- Holds three stacked sheaves that turn a model yacht's two sheets and a shock cord back toward the bow.
- Datum: the upright axle, z = 0 under the stack.
- Sheaves: 15 mm over the rim, 5.2 mm high, with 0.15 mm of play each.
- Axle: a 4 mm shoulder screw, 20 mm long, with an M3 thread below.
- The hull's curved inner side lies 17 mm outboard at z = 0 and 21 mm at z = 16 mm; it is thin ASA.
- A strip along the hull's edge begins at z = 28 mm.
- Worst load: 290 N forward on one sheave, when the winch stalls.
- The sheets are 0.5 mm thick, go slack at times, and must not leave their grooves.
- Damp, some salt. 60 a year.

The thin hull is the weak neighbour, so the load is spread first. A pad 110 mm long and 36 mm high puts 290 N into about 3,900 mm² of adhesive, under 0.1 MPa on average. It is 1.5 mm thick and follows the hull's curve, which powder printing gives without a mould.

Two 3 mm cheeks widen from the axle to the pad. With the top sheave loaded, the upper cheek, 3.75 mm thick round the axle, takes about 230 N on 3.75 × 4 mm, or 15 MPa, well under PA12's strength. The axle's bore is printed upright to stay round. Below it a boss 10 mm across holds a heat-set M3 insert, since a thread in the plastic would wear.

Between the cheeks a guard wraps the aft side of the sheaves at 0.3 mm from their rims. A slack 0.5 mm sheet cannot pass that gap. A web ties the guard to the pad.

The fore side is open, and there the height between the cheeks must keep the sheets out. The sheaves settle on one another, so all their play opens over the top one. With 0.15 mm both over and under every sheave the cheeks would stand 16.2 mm apart, and a slack 0.5 mm sheet could slip into the 16.2 − 3 × 5.2 = 0.6 mm and jam. So the underside of the upper cheek lies at z = 16.05 mm. That leaves 3 × 0.15 = 0.45 mm of play in all, which keeps each sheave's 0.15 mm and is less than the sheet's 0.5 mm. The margin is only 0.05 mm, and a powder print can stray by more, so a 0.5 mm feeler is tried over the top sheave of each block. Where it enters, discs of 0.1 mm film, as wide as the sheaves, go under the stack until it no longer does.

The part in CadQuery (millimetres):

```python
"""Sheave block, in the boat's frame: x aft from the bow, y to starboard, z up from the sheer. The brief's datum lies at SHEAVE_AT."""

import math
import cadquery as cq

LENGTH = 1000
BUMPER = 12  # the soft bow
BUNG_H = 5
STERN = LENGTH - BUNG_H
WALL = 1.2
BOND = 0.05  # glue line
FLARE = 3.5  # of the topsides, degrees
JOINT_Z = -7  # hull and decks meet here, on the flat of the topsides
LINES = [  # x, half beam, depth under the sheer, fullness in per cent
    (12, 7, 60, 60), (100, 31, 76, 60), (200, 52, 90, 61), (300, 65, 101, 63), (400, 74, 109, 66), (500, 80, 112, 68),
    (600, 83, 111, 68), (700, 82, 104, 68), (800, 79, 90, 67), (900, 74, 70, 64), (STERN, 67, 46, 60)]
INWALE_LAP = 7
SHEAVE_AT = (795, 54.5, -42)
SHEAVE_RIM = 15
SHEAVE_H = 5.2
SHEAVE_BORE = 4.1
SHEAVE_AXLE = 20
SHEAVE_INSERT = 8
SHEAVE_PLAY = 0.15
BLOCK_L, BLOCK_CHEEK, BLOCK_GUARD, PAD_T = 110, 3, -55, 1.5  # the guard reaches so many degrees inboard of dead aft
INSIDE = WALL + BOND
INWALE_LOW = JOINT_Z - INWALE_LAP
SHEAVE_PITCH = SHEAVE_H + SHEAVE_PLAY
FAR = 200  # past any section of the hull


def sin(degrees):
    return math.sin(math.radians(degrees))


def cos(degrees):
    return math.cos(math.radians(degrees))


def tan(degrees):
    return math.tan(math.radians(degrees))


def fair(rows, x):
    """A row at x, on smooth curves through the given rows; straight on beyond their ends."""
    def slope(i, j):
        near = rows[max(i - 1, 0):i + 2]
        rates = [(b[j] - a[j]) / (b[0] - a[0]) for a, b in zip(near, near[1:])]
        if len(rates) == 1 and len(rows) > 2:
            return (3 * rates[0] - slope(1 if i == 0 else i - 1, j)) / 2
        return 2 * rates[0] * rates[-1] / (rates[0] + rates[-1]) if rates[0] * rates[-1] > 0 else 0

    k = min(max(sum(r[0] <= x for r in rows) - 1, 0), len(rows) - 2)
    a, b, columns = rows[k], rows[k + 1], range(1, len(rows[0]))
    h = b[0] - a[0]
    t = (x - a[0]) / h
    if not 0 <= t <= 1:
        end = k + (t > 1)
        return [rows[end][j] + slope(end, j) * (x - rows[end][0]) for j in columns]
    return [(1 + 2 * t) * (1 - t) ** 2 * a[j] + t * (1 - t) ** 2 * h * slope(k, j)
            + t * t * (3 - 2 * t) * b[j] + t * t * (t - 1) * h * slope(k + 1, j) for j in columns]


def stations(first, last, step):
    count = round((last - first) / step)
    return [first + (last - first) * k / count for k in range(count + 1)]


def hull_section(x, inset=0):
    half, depth, fullness = fair(LINES, x)
    half, depth, full = half - inset, depth - inset + JOINT_Z, fullness / 100
    lean = min(depth * tan(FLARE), 0.25 * (half + inset))
    side = [(half, 0), (half - lean * full, -depth * full), ((half - lean) * full, -depth), (0, -depth)]
    return (
        cq.Workplane("YZ", origin=(x, 0, JOINT_Z))
        .bezier(side)
        .bezier([(-y, z) for y, z in reversed(side)])
        .close()
        .val()
    )


def hull_body(inset=0):
    """All that lies so far inside the hull's surface, a little past both ends."""
    sections = [hull_section(x, inset) for x in stations(BUMPER - 5, STERN + 7, 33)]
    return cq.Workplane(obj=cq.Solid.makeLoft(sections))


def hull_pad(x0, x1, z0, z1, thickness=PAD_T):
    """A thin pad on the starboard side; its back is still to be trimmed to the hull."""
    return (
        cq.Workplane(origin=(x0, 0, z0))
        .box(x1 - x0, FAR / 2, z1 - z0, centered=False)
        .cut(hull_body(INSIDE + thickness))
    )


# Two cheeks on a long pad, which hands the sheets' pull to the hull's side; a guard between them keeps slack lines in their grooves
x, y, z = SHEAVE_AT
shell, pocket = SHEAVE_RIM / 2 + 2.5, SHEAVE_RIM / 2 + 0.3
side, stack = fair(LINES, x)[0], 3 * SHEAVE_PITCH  # with more play a slack sheet slips in over the top sheave
cheek = (
    cq.Workplane(origin=(0, 0, z - BLOCK_CHEEK))
    .polyline([(x - shell / 2, y - 0.8 * shell), (x + shell / 2, y - 0.8 * shell), (x + BLOCK_L / 2, side - 12), (x + BLOCK_L / 2, side + 5),
               (x - BLOCK_L / 2, side + 5), (x - BLOCK_L / 2, side - 6)])
    .close()
    .extrude(BLOCK_CHEEK)
    .union(cq.Workplane(origin=(x, y, z - BLOCK_CHEEK)).circle(shell).extrude(BLOCK_CHEEK))
)
pad = hull_pad(x - BLOCK_L / 2, x + BLOCK_L / 2, z - SHEAVE_INSERT, INWALE_LOW - BOND)

seat = cq.Workplane(origin=SHEAVE_AT)
guard = (  # the guard, and a web from it to the pad
    seat.circle(shell).extrude(stack)
    .intersect(
        seat.polyline([(0, 0), (shell * cos(BLOCK_GUARD), shell * sin(BLOCK_GUARD)), (2 * shell, -shell), (2 * shell, shell), (0, shell)])
        .close()
        .extrude(stack)
    )
    .union(seat.rect(BLOCK_CHEEK, side - y, centered=False).extrude(stack))
)

block = (
    cheek
    .union(cheek.translate((0, 0, BLOCK_CHEEK + stack)))
    .union(pad)
    .union(guard)
    .union(seat.circle(5).extrude(-SHEAVE_INSERT))
    .cut(seat.circle(2).extrude(-SHEAVE_INSERT))  # heat-set insert M3, melted in from below
    .union(seat.circle(5).extrude(SHEAVE_AXLE - 0.2))
    .cut(seat.circle(pocket).extrude(stack))
    .cut(seat.circle(SHEAVE_BORE / 2 + 0.05).extrude(SHEAVE_AXLE))
    .intersect(hull_body(INSIDE))
)

result = block
```
